Please design the piece that joins an actuator's push tube to its ball nut. Datum: front face of the nut's flange, z = 0, z forward.

The nut's flange is 48 across with flats 40 apart, 10 thick, and has 5.5 mm holes on a 38 circle at 45° to the flats. Four M5 x 25 cap screws pass from the front through your piece and those holes into a carrier behind, where they need about 10 mm of thread.

The tube ends in a male thread M24 x 1, 7.5 long with a 1.6 relief, behind a shoulder 24.9 across. A 16 mm screw turns inside it.

All of this slides in a barrel. On the two sides away from the flats its ribs come to 25 mm from the axis, 8 to 11 mm either side of the middle. Just past full stroke the front face lands on a rubber ring, 42 x 33.

Thrust is 1,600 N both ways. Make 500 a year.

The tube must stand true to the screw, so centring comes first. A lip 1.5 deep reaches over the nut's 48 mm flange, and a 25 mm pilot, 2 deep, receives the tube's shoulder end. The thread only pulls.

Behind the tube's chamfered tip about 5.1 mm of full thread is engaged. With half its cylinder carrying, 1,600 / (π × 24 × 5.1 / 2) = 8 MPa, which is little for steel. A fine thread this short is better in steel than in aluminium.

The flange is 10 thick. Counterbores 9 wide and 5.5 deep sink the 5 mm heads, so the rubber ring meets no screw head. The screws then reach 25 − 4.5 − 10 = 10.5 mm into the carrier.

It is turned from bar to 51, and the lip is finished with the rim. Two flats 40 apart follow the nut's. The edges beside the ribs stay clear because the round curves away there.

The part in CadQuery (millimetres):

```python
"""Tube flange. It lies on the ball nut's flange at z = 0, centred by a lip, and takes the tube from +Z. Four screws draw it to the carrier."""

import math
import cadquery as cq

LEAD_IN = 0.5
CLEAR = {3: 3.4, 4: 4.5, 5: 5.5, 6: 6.6, 8: 9, 10: 11}
NUT_FLANGE_D = 48
NUT_FLATS = 40
NUT_PCD = 38
NUT_SCREW_ANGLES = (45, 135, 225, 315)
CARRIER_D = 51
TUBE_FLANGE_T, TUBE_FLANGE_LIP, TUBE_PILOT, NUT_SCREW_SEAT = 10, 1.5, 2, (9, 5.5)
ROD_D = 25
TUBE_THREAD_D = 24


def polar(radius, degrees):
    return radius * math.cos(math.radians(degrees)), radius * math.sin(math.radians(degrees))


NUT_SCREWS = [polar(NUT_PCD / 2, a) for a in NUT_SCREW_ANGLES]


def half_section(points):
    """The half section of a round piece, from (diameter, z) points."""
    return cq.Workplane("XZ").polyline([(d / 2, z) for d, z in points]).close()


top, c = TUBE_FLANGE_T, LEAD_IN
points = [(TUBE_THREAD_D, 0), (NUT_FLANGE_D, 0), (NUT_FLANGE_D, c - TUBE_FLANGE_LIP), (NUT_FLANGE_D + 2 * c, -TUBE_FLANGE_LIP),
          (CARRIER_D, -TUBE_FLANGE_LIP), (CARRIER_D, top - c), (CARRIER_D - 2 * c, top), (ROD_D + 2 * c, top), (ROD_D, top - c),
          (ROD_D, top - TUBE_PILOT), (TUBE_THREAD_D, top - TUBE_PILOT)]
flange = (
    half_section(points)
    .revolve(360, (0, 0, 0), (0, 1, 0))
    .intersect(cq.Workplane("XY").box(CARRIER_D + 1, NUT_FLATS, 3 * top))
    .faces(">Z")
    .workplane(origin=(0, 0, top))
    .pushPoints(NUT_SCREWS)
    .cboreHole(CLEAR[5], NUT_SCREW_SEAT[0], NUT_SCREW_SEAT[1])
)

result = flange
```
